Smallest cup of a vacuum gripper for glass and oily sheet metal, used where the holder is slim.

- The holder's flat face is only 15 mm across, with an M6 thread in its centre. The cup's top must lie within that face and seal on it directly.
- Fixing: a drilled ISO 7380-1 M6 button head screw from below, head 10.5 mm across and 3.3 mm high. The head must stay clear of the work.
- The lip is 30 mm across and concentric with the screw.
- Height from lip to holder: 20 mm at most.
- Load: 0.9 kg of level work at 60 kPa below atmosphere, accelerated upward at 5 m/s², with twice that force before release.
- The work must not skate sideways.

We need 50,000 a year, with no flash on the sealing face.

A 10.5 mm screw head has to fit inside a boss that stays within a 15 mm face. The boss is 13.5 mm at the top. A sharp corner into the skirt would leave 1.9 mm of rubber beside the head, so the neck sweeps out in an 8.5 mm radius and leaves 2.9 mm.

The skirt slopes at 33 degrees and its edge is 1 mm thick. A 0.6 mm edge would thin the rubber to 0.6 mm at the gaps in the outer ring of ribs.

For the load, 2 × 0.9 × 14.81 = 26.7 N is needed. A 2 mm band seals at radius 13 mm and gives 0.06 × π × 13² × 0.85 = 27.1 N, with 0.85 allowed for creep of the lip. A pull test must confirm it.

Three rings of ribs stop the skirt after 1.5 mm and grip the work, with the screw head 1.2 mm further back. The cup is pressed in oil-resistant nitrile rubber, and the mould parts on the rim, behind the sealing face.

The model, in FreeCAD:

```python
"""Cup 30."""

import FreeCAD as App
import Part
from FreeCAD import Vector
import math


class Mount:
    """The stepped bore for the host's hollow screw."""

    def __init__(self, hole_d, mouth_d):
        self.hole_d = hole_d
        self.mouth_d = mouth_d            # of the pocket; smaller than the head, which snaps in behind it


class Cup:
    """The sizes of one cup. Its axis is Z, and its lip lies on z = 0."""

    def __init__(self, lip_d, height, rim, skirt_slope, blend_r, boss_d, boss_draft, edge_r, mount, pocket_depth,
                 band_w, band_step, dish_depth, level_floor, rings, ring_start, ring_pitch, rib_h):
        self.lip_d = lip_d
        self.height = height
        self.rim = rim                    # thickness of the lip's edge
        self.skirt_slope = skirt_slope    # degrees from the lip plane
        self.blend_r = blend_r            # from the skirt into the boss
        self.boss_d = boss_d              # at the top
        self.boss_draft = boss_draft      # degrees
        self.edge_r = edge_r              # round the top of the boss
        self.mount = mount
        self.pocket_depth = pocket_depth
        self.band_w = band_w              # the smooth sealing band
        self.band_step = band_step        # from the band into the ribbed dish
        self.dish_depth = dish_depth      # from the lip plane to the mouth of the pocket
        self.level_floor = level_floor    # the dish is level out to the last ring, so that the ribs seat together; otherwise it is one cone
        self.rings = rings                # of ribs
        self.ring_start = ring_start      # from the mouth to the middle of the first ring
        self.ring_pitch = ring_pitch
        self.rib_h = rib_h                # at the rib's middle


M6 = Mount(hole_d=5.7, mouth_d=10)         # ISO 7380-1 M6 button head, 10.5 x 3.3
CUP_30 = Cup(lip_d=30, height=12, rim=1, skirt_slope=33, blend_r=8.5, boss_d=13.5, boss_draft=3, edge_r=1.5,
             mount=M6, pocket_depth=3.5, band_w=2, band_step=0.5,  # pocket and band
             dish_depth=2.5, level_floor=True, rings=3, ring_start=1.2, ring_pitch=2.4, rib_h=1)  # dish and ribs
BAND_RISE = 0.4   # the band is a flat cone, so that its outer edge seals first
STEP_R = 0.2
LIP_LAND = 0.5    # the band's flat outer edge
LIP_R = 0.25
RIM_R = 0.4       # on the back of the rim
FLOOR_BLEND_R = 1  # from a level floor into the skirt
RIB_W = 1.4
RIB_R = 0.1       # round the rib's top
RIB_ROOT = 0.2    # how far the ribs reach into the body
DIMPLE_D = 1.1    # the shallow round mark on each end of a rib
DIMPLE_DEPTH = 0.05
AIR_PATHS = 4
AIR_PATH_W = 2
MOUTH_R = 0.4
BEAD_H = 1        # the bead at the mouth keeps the screw in the cup
BEAD_W = 0.25     # how far the pocket widens behind it, to the size of the head
POCKET_R = 0.5    # corner of the head's seat
HOLE_R = 0.3      # leads the screw into the hole


def ring_radii(cup):
    return [cup.mount.mouth_d / 2 + cup.ring_start + i * cup.ring_pitch for i in range(cup.rings)]


def band_r(cup):
    """Radius of the sealing band's inner edge."""
    return cup.lip_d / 2 - cup.band_w


def floor_r(cup):
    """Radius from which the dish falls toward the band."""
    return ring_radii(cup)[-1] if cup.level_floor else cup.mount.mouth_d / 2


def dish_z(cup, r):
    """Height of the dish over the lip plane at radius r."""
    fall = cup.dish_depth - BAND_RISE - cup.band_step
    return cup.dish_depth - fall * max(r - floor_r(cup), 0) / (band_r(cup) - floor_r(cup))


def seat_z(cup):
    """Height of the face that the screw's head bears on."""
    return cup.dish_depth + cup.pocket_depth


def skirt_root(cup):
    """Radius and height at which the skirt's cone meets the boss."""
    rise, lean = math.tan(math.radians(cup.skirt_slope)), math.tan(math.radians(cup.boss_draft))
    z = (cup.rim + rise * ((cup.lip_d - cup.boss_d) / 2 - lean * cup.height)) / (1 - rise * lean)
    return cup.boss_d / 2 + lean * (cup.height - z), z


def polar(r, angle, z=0):
    """Point at radius r and an angle in radians."""
    return Vector(r * math.cos(angle), r * math.sin(angle), z)


def rounded_face(corners):
    """Face in the XZ plane from its corner points, each with its radius."""
    points = [Vector(x, 0, z) for (x, z), _ in corners]
    bends = []
    for i, (_, radius) in enumerate(corners):
        p = points[i]
        if not radius:
            bends.append([p])
            continue
        a = (points[i - 1] - p).normalize()
        b = (points[(i + 1) % len(points)] - p).normalize()
        half = a.getAngle(b) / 2
        reach = radius / math.tan(half)
        middle = p + (a + b).normalize() * (radius / math.sin(half) - radius)
        bends.append([p + a * reach, middle, p + b * reach])
    edges = []
    for i, bend in enumerate(bends):
        edges.append(Part.LineSegment(bends[i - 1][-1], bend[0]).toShape())
        if len(bend) == 3:
            edges.append(Part.Arc(*bend).toShape())
    return Part.Face(Part.Wire(edges))


cup = CUP_30

lip_r, hole_r, mouth_r = cup.lip_d / 2, cup.mount.hole_d / 2, cup.mount.mouth_d / 2
pocket_r, bead_z = mouth_r + BEAD_W, cup.dish_depth + BEAD_H
floor_edge = [((floor_r(cup), cup.dish_depth), FLOOR_BLEND_R)] if cup.level_floor else []
corners = [  # of the half section, each with its radius
    ((lip_r, 0), LIP_R),
    ((lip_r, cup.rim), RIM_R),
    (skirt_root(cup), cup.blend_r),
    ((cup.boss_d / 2, cup.height), cup.edge_r),
    ((hole_r, cup.height), 0),
    ((hole_r, seat_z(cup)), HOLE_R),
    ((pocket_r, seat_z(cup)), POCKET_R),
    ((pocket_r, bead_z + BEAD_W), 0),
    ((mouth_r, bead_z), 0),
    ((mouth_r, cup.dish_depth), MOUTH_R),
    *floor_edge,
    ((band_r(cup), BAND_RISE + cup.band_step), STEP_R),
    ((band_r(cup), BAND_RISE), STEP_R),
    ((lip_r - LIP_LAND, 0), 0),
]

# The ribs between two air paths: flat tops, round ends, and a dimple on each end
ribs = []
for r in ring_radii(cup):
    start = math.asin((AIR_PATH_W + RIB_W) / 2 / r)
    stop = 2 * math.pi / AIR_PATHS - start
    middle = (start + stop) / 2
    top = dish_z(cup, r) - cup.rib_h
    inner, outer = r - RIB_W / 2, r + RIB_W / 2
    first, last = polar(r, start, top), polar(r, stop, top)
    arcs = [
        Part.Arc(polar(outer, start, top), polar(outer, middle, top), polar(outer, stop, top)),
        Part.Arc(polar(outer, stop, top), last + polar(RIB_W / 2, stop + math.pi / 2), polar(inner, stop, top)),
        Part.Arc(polar(inner, stop, top), polar(inner, middle, top), polar(inner, start, top)),
        Part.Arc(polar(inner, start, top), first + polar(RIB_W / 2, start - math.pi / 2), polar(outer, start, top)),
    ]
    slot = Part.Face(Part.Wire([arc.toShape() for arc in arcs]))
    rib = slot.extrude(Vector(0, 0, dish_z(cup, r - RIB_W) + RIB_ROOT - top))
    rib = rib.makeFillet(RIB_R, [e for e in rib.Edges if abs(e.CenterOfMass.z - top) < 1e-4])
    for point in (first, last):
        rib = rib.cut(Part.makeCylinder(DIMPLE_D / 2, DIMPLE_DEPTH, point))
    ribs.append(rib)

# Boss, skirt, sealing band, dish and stepped bore
body = rounded_face(corners).revolve(Vector(0, 0, 0), Vector(0, 0, 1), 360)

# The rings of ribs, parted by the air paths
rings = [rib.rotated(Vector(0, 0, 0), Vector(0, 0, 1), i * 360 / AIR_PATHS)
         for i in range(AIR_PATHS) for rib in ribs]

result = body.multiFuse(rings).removeSplitter()
Part.show(result)
```
